Each end of a vacuum elbow needs a fixed CF160 flange, which makes 100 a year. The mate is 203 mm across and 22 mm thick, with twenty M8 bolts on 181 mm that straddle the centre planes and a knife edge on 166.1 mm, 0.65 mm from the mating plane; between the two lies a copper gasket of 171.2 x 152.6 x 2.1 mm, pressed with 183 kN and tested with helium at its rim. A tube of 150 mm outside and 146 mm bore ends 9.5 mm behind the plane and is welded from inside, one of the two flanges also carries a 3 mm plate welded to its rim, and all of it is baked at 250 °C.

Outline, holes and knife circle follow the mate, so the design work is in the recess. Its wall is 171.4 mm across: it centres the gasket and stops the copper that the 20° ramp pushes outward. The tip lies 0.65 mm down, so each edge bites 0.4 mm before the faces meet.

The ramp ends 1.3 mm deep on a flat 0.9 mm wide. Without that flat the tool would have to cut a sharp corner against the wall. The clamped gasket reaches only 1.05 mm down and stays clear.

Behind, a 150.5 mm socket, 12.5 mm long with a chamfered mouth, takes the tube, and the 147 mm bore leaves a 0.5 mm step for the weld. The flange is turned from 304L in two chuckings, with edge, wall and face in the last. The mill adds the 8.4 mm holes and two radial helium grooves.

CAD program (FreeCAD, mm):

```python
"""Elbow flange."""

from math import radians, tan

import FreeCAD as App
import Part
from FreeCAD import Vector

TUBE_D = 150
FLANGE_D = 203
FLANGE_T = 22
BOLTS = 20
BOLT_CIRCLE = 181
FIRST_HOLE = 180 / BOLTS  # the holes straddle the centre planes
BOLT_HOLE = 8.4
HOLE_CHAMFER = 0.2
RECESS_D = 171.4
KNIFE_D = 166.1
KNIFE_DEPTH = 0.65
TIP_W = 0.1  # the tip's land, on which its depth is gauged
RAMP_ANGLE = 20
FLANK_W = 0.3  # the knife edge's steep inner side
FLOOR_DEPTH = 1.2
ROOT_DEPTH = 1.3  # in a fixed flange the ramp ends on a narrow flat beside the wall, under the gasket
ROOT_D = KNIFE_D + 2 * (ROOT_DEPTH - KNIFE_DEPTH) / tan(radians(RAMP_ANGLE))
BORE_D = TUBE_D - 3  # follows the stock tube, with a step of 0.5 for the weld
SEAT_DEPTH = 9.5  # where the tube ends and is welded from the bore
SOCKET_D = TUBE_D + 0.5
MOUTH_CHAMFER = 1.5
CHAMFER = 0.5
LEAK_W, LEAK_DEPTH = 1.5, 1.2  # helium test grooves


def ramp_depth(d):
    """Depth of the knife edge's outer ramp at a diameter."""
    return KNIFE_DEPTH + (d - KNIFE_D) / 2 * tan(radians(RAMP_ANGLE))


def knife_edge(outer_d):
    """Radius and height of floor, flank, tip and ramp."""
    return [(BORE_D / 2, -FLOOR_DEPTH), (KNIFE_D / 2 - TIP_W - FLANK_W, -FLOOR_DEPTH),
            (KNIFE_D / 2 - TIP_W, -KNIFE_DEPTH), (KNIFE_D / 2, -KNIFE_DEPTH), (outer_d / 2, -ramp_depth(outer_d))]


def socket(back):
    """Radius and height of the tube's socket, from its mouth to its shoulder."""
    return [(SOCKET_D / 2 + MOUTH_CHAMFER, -back), (SOCKET_D / 2, MOUTH_CHAMFER - back),
            (SOCKET_D / 2, -SEAT_DEPTH), (BORE_D / 2, -SEAT_DEPTH)]


def bolt_flange(inside):
    """A CF160 flange round an inner profile that runs from the back to the foot of the recess wall; its face is z = 0."""
    axis = Vector(0, 0, 1)
    section = [(RECESS_D / 2, 0), (FLANGE_D / 2 - CHAMFER, 0), (FLANGE_D / 2, -CHAMFER),
               (FLANGE_D / 2, CHAMFER - FLANGE_T), (FLANGE_D / 2 - CHAMFER, -FLANGE_T), *inside]
    points = [Vector(r, 0, z) for r, z in section]
    flange = Part.Face(Part.makePolygon(points + points[:1])).revolve(Vector(), axis, 360)

    hole = Part.makeCylinder(BOLT_HOLE / 2, FLANGE_T, Vector(BOLT_CIRCLE / 2, 0, -FLANGE_T))
    flange = flange.cut([hole.rotated(Vector(), axis, FIRST_HOLE + i * 360 / BOLTS) for i in range(BOLTS)])
    rims = [e for e in flange.Edges
            if isinstance(e.Curve, Part.Circle) and abs(e.Curve.Radius - BOLT_HOLE / 2) < 1e-4]
    flange = flange.makeChamfer(HOLE_CHAMFER, rims)

    # each groove starts over the flat at the foot of the recess wall, clear of the knife edge
    leak = Part.makeBox(FLANGE_D / 2 + 1 - ROOT_D / 2, LEAK_W, LEAK_DEPTH + 1,
                        Vector(ROOT_D / 2, -LEAK_W / 2, -LEAK_DEPTH))
    return flange.cut([leak, leak.rotated(Vector(), axis, 180)])


result = bolt_flange([*socket(FLANGE_T), *knife_edge(ROOT_D), (RECESS_D / 2, -ROOT_DEPTH)])
Part.show(result)
```
